Housing for the controls of a benchtop vacuum oven, 1,000 a year: it stands left of the door, whose edge is 140 mm from the cabinet's left side, and brings the controls flush with the door's face, 62 mm ahead of the front frame. From the 511 mm high cabinet's lower left corner, its face takes a 63 mm gauge at (68.5, 414.5), a 99 × 152 mm fascia at (68.5, 260) with screws at ±35, ±70.5 and 80 × 130 mm of electronics behind, and a 68 mm knob cup at (84.5, 102.5), with a valve bracket behind it that takes 2 N·m. A vent valve turned with 0.5 N·m passes through the left side, 40 mm behind the face and 442.5 up, on a 10 mm neck with flats 9 mm apart; 4.2 mm screws come forward through the frame at x 10 and 127, heights 40.5 and 470.5, beside a 103 mm wide opening for pipes.

A folded box, open at the back, brings the controls forward and leaves their pipes and wires a way into the cabinet. I make it from 1.2 mm DC01 steel by laser and press brake, 137 mm wide, 511 mm high and 62 mm deep. That puts its face level with the door and leaves 3 mm beside it.

Each side ends in a 16 mm return that lies on the frame. The returns carry 3.2 mm pilots for screws driven from behind, so none shows at the front, and they stay clear of the frame's opening.

The fascia's opening is 86 × 132 mm. It passes the electronics with 3 mm at each side and 1 mm at each end, and the fascia covers its edge by at least 6.5 mm. Gauge and knob cup get holes 0.5 mm over their size. The vent valve's hole has flats 9.4 mm apart, which stop the valve from turning with its knob.

CAD program (build123d, mm):

```python
"""Column. Its origin is the middle of its face, with x to the right, y up and z forward.
CZ, GAUGE_Z and the other Z values are heights over the bench, FOOT_H more than from the cabinet's lower corner."""

from build123d import *

HEIGHT = 511
FOOT_H = 30
FRAME_Y = 62
T, LAP = 1.2, 16  # sheet and flanges
COLUMN_W = 137
CZ = FOOT_H + HEIGHT / 2
PILOT = 3.2
GAUGE_Z = 444.5
GAUGE_D = 63
KNOB_X = 84.5
KNOB_Z = 132.5
CUP_D = 68
VENT_Y = 40
VENT_Z = 472.5
VENT_NECK_D = 10
VENT_NECK_FLATS = 9
FASCIA_Z = 290
FASCIA_HOLES = [(x, y) for x in (-35, 35) for y in (-70.5, 70.5)]
CUT = Mode.SUBTRACT
BELOW = (Align.CENTER, Align.CENTER, Align.MAX)
FRONT, RIGHT, REAR, LEFT = (Rot(0, 0, a) * Rot(90, 0, 0) for a in (0, 90, 180, 270))  # a piece's z looks that way, its y up


def spots(at, points, z=0):
    return [at * Pos(x, y, z) for x, y in points]


COLUMN_AT = Pos(COLUMN_W / 2, 0, CZ) * FRONT
GAUGE_AT, FASCIA_AT = (Pos(COLUMN_W / 2, 0, z) * FRONT for z in (GAUGE_Z, FASCIA_Z))
KNOB_AT, VENT_AT = Pos(KNOB_X, 0, KNOB_Z) * FRONT, Pos(0, VENT_Y, VENT_Z) * LEFT
VENT_VALVE_AT = VENT_AT * Pos(0, 0, -T) * Rot(0, 0, 90)
COLUMN_SCREWS = [Pos(x, FRAME_Y + T, CZ + z) * REAR for x in (10, COLUMN_W - 10) for z in (-215, 215)]


def pierce(at, places, d):
    """Holes through the sheet that sits at 'at', where the fasteners pass."""
    with Locations([at.inverse() * place for place in places]):
        Cylinder(d / 2, 24, mode=CUT)


def flange(length, height, t=T, ears=0):
    """A square bend of radius t and its flange: the outside corner lies along y, the sheet runs to -x, the flange to -z."""
    with BuildPart() as p:
        with BuildSketch(Plane.XZ), Locations((-2 * t, -2 * t)):
            Circle(2 * t)
            Circle(t, mode=CUT)
            Rectangle(2 * t, 2 * t, align=Align.MIN, mode=Mode.INTERSECT)
        extrude(amount=length / 2, both=True)
        with Locations((-t / 2, 0, -2 * t)):
            Box(t, length + 2 * ears, height - 2 * t, align=BELOW)
    return p.part


def pan(w, h, depth, boxed=False):
    """A panel with four flanges; boxed, it has shut corners and a return along each side."""
    with BuildPart() as p:
        Box(w - 4 * T, h - 4 * T, T, align=BELOW)
        with PolarLocations(h / 2, 2, 90):
            add(flange(w - 4 * T, depth, ears=2 * T * boxed))
        with PolarLocations(w / 2, 2):
            add(flange(h - 4 * T, depth - 2 * T * boxed, ears=(T - 0.5) * boxed))
            if boxed:
                add(Pos(0, 0, -depth) * Rot(0, 90, 0) * flange(h - 4 * T, LAP))
    return p.part


def flatted(d, flats):
    with BuildSketch() as s:
        Circle(d / 2)
        Rectangle(2 * d, flats, mode=Mode.INTERSECT)
    return s.sketch


with BuildPart() as p:
    add(pan(COLUMN_W, HEIGHT, FRAME_Y, boxed=True))
    with BuildSketch(), Locations((0, FASCIA_Z - CZ)):
        RectangleRounded(86, 132, 2)
    extrude(amount=-T, mode=CUT)
    extrude(COLUMN_AT.inverse() * VENT_VALVE_AT * flatted(VENT_NECK_D + 0.4, VENT_NECK_FLATS + 0.4), amount=T, mode=CUT)
    pierce(COLUMN_AT, COLUMN_SCREWS, PILOT)
    pierce(COLUMN_AT, spots(FASCIA_AT, FASCIA_HOLES), 2.7)
    for at, d in ((GAUGE_AT, GAUGE_D + 0.5), (KNOB_AT, CUP_D + 0.5)):
        pierce(COLUMN_AT, [at], d)

result = p.part
```
